A sprung lid turns on this pin, outdoors, for 50,000 openings, and nobody should be able to take it out by hand.

Two plastic ears carry it. At the pin their inner faces are 23.4 mm apart and their outer faces 28.2 mm. Between them sit the lid's two cheeks, close against the ears, and a plastic bush. All the holes are 4.25 mm. The lid has to keep turning freely after assembly. If someone leans on the open lid, each ear and the cheek beside it load the pin in opposite directions with about 230 N. The pin goes in from one side while a jig holds the parts against the spring, so securing it must be quick. We need 100,000 a year.

A rivet with one hollow end suits this: push it through, roll the end over, and it is captive with no clip or thread. Cold heading forms it from wire with almost no waste, and C260 brass is ductile enough to head and roll, and does not rust.

The shank is 4 mm, 0.25 mm under the holes, so the lid stays free. The head is 6.4 mm wide and 1.2 mm thick. At the other end a 3 mm hollow reaches 1.9 mm inside the ear's outer face, and its rim is rolled out to 6 mm.

The ear is 2.4 mm thick there, so the hollow stops 0.5 mm short of its inner face. The shear between ear and cheek therefore falls on solid brass: 230 N on 12.6 mm² is 18 MPa.

The model, in FreeCAD:

```python
"""Hinge pin. Semi-tubular rivet, its hollow end rolled over."""

import math

import FreeCAD as App
import Part
from FreeCAD import Vector

EAR_OUT = 14.2
PIN_D = 4
PIN_HEAD_D = 6.4
PIN_HEAD_T = 1.2
PIN_HOLLOW = 3
PIN_HOLLOW_L = 2


def turned(*points):
    """A solid of revolution about z through (r, z) or (r, z, corner radius)."""
    corners = [Vector(p[0], 0, p[1]) for p in points]
    edges = []
    start = last = corners[0]
    for i, p in enumerate(points[1:], 1):
        corner = corners[i]
        if len(p) == 3:
            # rounded corners are all square
            radius = p[2]
            back = (corners[i - 1] - corner).normalize() * radius
            ahead = (corners[(i + 1) % len(corners)] - corner).normalize() * radius
            middle = corner + (back + ahead) * (1 - math.sqrt(0.5))
            edges.append(Part.LineSegment(last, corner + back).toShape())
            edges.append(Part.Arc(corner + back, middle, corner + ahead).toShape())
            last = corner + ahead
        else:
            edges.append(Part.LineSegment(last, corner).toShape())
            last = corner
    edges.append(Part.LineSegment(last, start).toShape())
    section = Part.Face(Part.Wire(edges))
    return section.revolve(Vector(0, 0, 0), Vector(0, 0, 1), 360)


end, r, hollow = 2 * EAR_OUT, PIN_D / 2, PIN_HOLLOW / 2

result = turned((0, -PIN_HEAD_T), (PIN_HEAD_D / 2, -PIN_HEAD_T, 0.5), (PIN_HEAD_D / 2, 0), (r, 0), (r, end), (3, end),
                (3, end + 0.8, 0.6), (hollow, end + 0.8, 0.7), (hollow, end - PIN_HOLLOW_L), (0, end - PIN_HOLLOW_L))
Part.show(result)
```
